This piece links the sliding board of an easel to the hub that it tilts on. One sits on each side; 60,000 are needed a year.

Interfaces, from the clamp bolt's axis and the rail's outer face:

- An M8 bolt passes through and squeezes the piece with 1,250 N.
- The rail is 20 mm thick and 18 mm deep. It slides past by hand when the bolt is eased, and must not twist in the piece.
- The hub's face lies 4.2 mm from the rail. It has a well, 13 mm wide and 13 mm deep, and 36 pockets, 1.2 mm deep, between radii of 18.3 and 25.2 mm, with flanks 40° from the axis.
- The lean must lock every 10° against 16 N·m.
- At the end of travel a screw head, 6.6 mm across, stands on the rail's back 25 mm from the axis, and a frame corner begins at 36 mm.

The piece must turn with the rail yet lock to the hub, so each side gets its own feature. Toward the rail, two cheeks 20.4 mm apart straddle it with 0.2 mm of play on each face. They are 40 mm long, which turns 16 N·m into about 400 N at their ends and still passes the screw head by 1.7 mm.

Toward the hub, 36 teeth enter the pockets by 1 mm. A 0.2 mm gap between the faces leaves only the flanks bearing. Under 1,250 N they hold 1,250 / tan 40° × 0.0218 = 32 N·m, twice the need, before friction.

A 12.6 mm spigot, 7 mm long, centres the piece in the well. The 53 mm disc between them is 4 mm thick and backs the rail where the bolt squeezes it.

Glass-filled nylon carries these pressures. Everything draws along the bolt's axis, so a plain two-part injection mould makes it.

CAD program (CadQuery, mm):

```python
"""Shoe."""

from math import radians, tan
import cadquery as cq

DRAFT, FINE_DRAFT, BORE_DRAFT = 1, 0.75, 0.6
RAIL_T = 20
BOLT_BORE = 8.5
TEETH, TOOTH_RADII, TOOTH_H, TOOTH_FLANK, TOOTH_GAP = 36, (18.5, 25), 1, 40, 0.2  # face teeth lock the tilt in steps of 10 degrees
SPIGOT_D = 12.6
SPIGOT_L = 7
SHOE_D, SHOE_T, CHEEK_L, CHEEK_T, CHEEK_H, CHEEK_PLAY = 53, 4, 40, 4, 7, 0.2


def tooth(clear=0):
    """A face tooth on the shoe's back, along X; with clear, its pocket in a hub half. Only the flanks bear."""
    ends = TOOTH_RADII[0] - clear, TOOTH_RADII[1] + clear
    side = [(r, r * tan(radians(90 / TEETH)) + (TOOTH_GAP + TOOTH_H / 2) * tan(radians(TOOTH_FLANK))) for r in ends]
    return (
        cq.Workplane("XY")
        .polyline([(r, -half) for r, half in side] + side[::-1])
        .close()
        .extrude(TOOTH_GAP + TOOTH_H + clear, taper=TOOTH_FLANK)
    )


shoe = cq.Workplane("XY").circle(SHOE_D / 2).extrude(SHOE_T, taper=DRAFT)

cheek = cq.Sketch().rect(CHEEK_L, CHEEK_T).vertices().fillet(1)
cheeks = (
    cq.Workplane("XY")
    .rarray(1, RAIL_T + 2 * CHEEK_PLAY + CHEEK_T, 1, 2)
    .placeSketch(cheek)
    .extrude(-CHEEK_H, taper=FINE_DRAFT)
)

wedge = tooth().val()
teeth = (
    cq.Workplane("XY", origin=(0, 0, SHOE_T))
    .polarArray(0, 0, 360, TEETH)
    .eachpoint(lambda loc: wedge.moved(loc))
)

# spigot
chamfer = 0.5
slope = tan(radians(BORE_DRAFT))
spigot = (
    cq.Workplane("XZ", origin=(0, 0, SHOE_T))
    .polyline([
        (0, 0),
        (SPIGOT_D / 2, 0),
        (SPIGOT_D / 2 - (SPIGOT_L - chamfer) * slope, SPIGOT_L - chamfer),
        (SPIGOT_D / 2 - SPIGOT_L * slope - chamfer, SPIGOT_L),
        (0, SPIGOT_L),
    ])
    .close()
    .revolve(360, (0, 0, 0), (0, 1, 0))
)

bore = cq.Solid.makeCone(BOLT_BORE / 2 + 0.15, BOLT_BORE / 2 - 0.05, SHOE_T + SPIGOT_L)

result = shoe.union(cheeks).union(teeth).union(spigot).cut(cq.Workplane(obj=bore))
```
